- Four per robot, 1,200 a year. Each keeps a lift screw's bearing in its bore.
- The bearing, 47 outside and 20.6 high, lies flush with the top of an aluminium base. Its outer ring is about 4 mm wide.
- The base has three M4 threads on a 60 mm circle round the bore.
- A gear turns above. Its 30 mm hub comes down to the base's top; its teeth, out to 96 mm diameter, start 9 mm above it.
- The load normally presses the bearing down into its bore. If the lift is driven hard onto its lower stops by a fault, the screw pulls up with about 4.2 kN.
- Greasy, dry indoors.

In normal running the cover only has to stop the bearing from creeping out, and a flat disc of S235 would be enough. The fault load asks for more, so the disc is laser-cut from S700MC, tumbled and zinc plated. It is 70 across and 3 thick. Its 41 mm hole clears the turning hub by 5.5 all round and still laps the outer ring by 3.

Height decides the thickness. The 3 mm disc and a 4 mm screw head leave 2 under the teeth.

The fault load decides the steel. Each of three spans takes 1.4 kN over 63 mm, so the moment at a screw is 1,400 × 63/12 = 7.4 Nm. The section there is 10 × 3, which gives about 490 MPa. S235 yields at 235: the cover would bend and need replacing after such a fault, and it lies under the gear, where nobody sees it. A 4 mm disc would still yield, at 276 MPa, and leave the gear only 1. S700MC, still 3 mm thick, yields at 700 MPa, 1.4 times the stress, and is laser-cut and zinc plated just the same.

The model, in CadQuery:

```python
"""Bearing cover, of S700MC: in a fault the bearing pulls up on it with 4.2 kN."""

import cadquery as cq

CLEAR = {3: 3.4, 4: 4.5, 5: 5.5, 6: 6.6, 8: 9}
THRUST = (20, 47, 20.6)
COVER_D, COVER_T, COVER_PCD = 70, 3, 60

cover = (
    cq.Workplane("XY")
    .circle(COVER_D / 2)
    .circle((THRUST[1] - 6) / 2)
    .extrude(COVER_T)
    .faces(">Z")
    .workplane(origin=(0, 0, COVER_T))
    .polarArray(COVER_PCD / 2, 0, 360, 3)
    .hole(CLEAR[4])
)

result = cover
```
